- Four shafts cross a 10 kV switch cubicle from side to side. This part carries one end of a shaft in the steel side sheet.
- One design must suit both sides: one sheet is 2 mm thick, the other 6 mm. Both have 32.2 mm holes.
- Measured from the sheet's outer face: the shaft's 30 mm shoulder lies 6.3 mm inward and needs 0.3 mm of end play. The first lever disc starts 17.5 mm outward.
- Journal: 24.8 mm diameter.
- Motion: up to 90°, a few times a year, at times driven by a spring at full speed.
- Worst radial load: a blow of 7 kN as the switch's drive lands on its buffer, with springs of 1020 and 310 N and a 250 N hand pull, all outside the sheet. With their overhang that is at most (7000 + 1020 + 310 + 250) x 1.08 = 9.3 kN.
- Dry cubicle, seldom serviced.
- 960 a year.

A 2 mm sheet is far too thin to be a bearing, so the bush brings its own length. Its 25 mm bore runs for 23 mm and gives the journal 0.2 mm of play. At 9.3 kN the mean pressure is 9300 / (25 x 23) = 16 N/mm², and only for the moment of the blow. CuSn12 yields at about 140 N/mm², so it bears that well, and it also tolerates long rests and scarce grease.

A 32 mm spigot enters the sheet and is brazed there. The 40 mm collar lands on the outer face, which sets depth and squareness. The spigot is 6 mm long on both sides of the cubicle. It ends flush in the thick sheet and stands 4 mm proud of the thin one, so the shaft's shoulders find the same 0.3 mm of play at each end.

The collar is 17 mm long and stops 0.5 mm short of the lever disc. Every surface is round about one axis, so the bush is turned from bar.

The model, in FreeCAD:

```python
"""Shaft bush. Its spigot is brazed into the side sheet."""

import FreeCAD as App
import Part
from FreeCAD import Vector

DRIVE_T = 6
JOURNAL_D = 25
BUSH_D = 40
BUSH_SPIGOT = 32
BUSH_L = 17


def turned(*profile):
    """Revolves a profile of (radius, z) about z."""
    points = [Vector(r, 0, z) for r, z in profile]
    face = Part.Face(Part.makePolygon(points + points[:1]))
    return face.revolve(Vector(0, 0, 0), Vector(0, 0, 1), 360)


result = turned((JOURNAL_D / 2, -DRIVE_T), (BUSH_SPIGOT / 2, -DRIVE_T), (BUSH_SPIGOT / 2, 0), (BUSH_D / 2, 0), (BUSH_D / 2, BUSH_L), (JOURNAL_D / 2, BUSH_L))
Part.show(result)
```
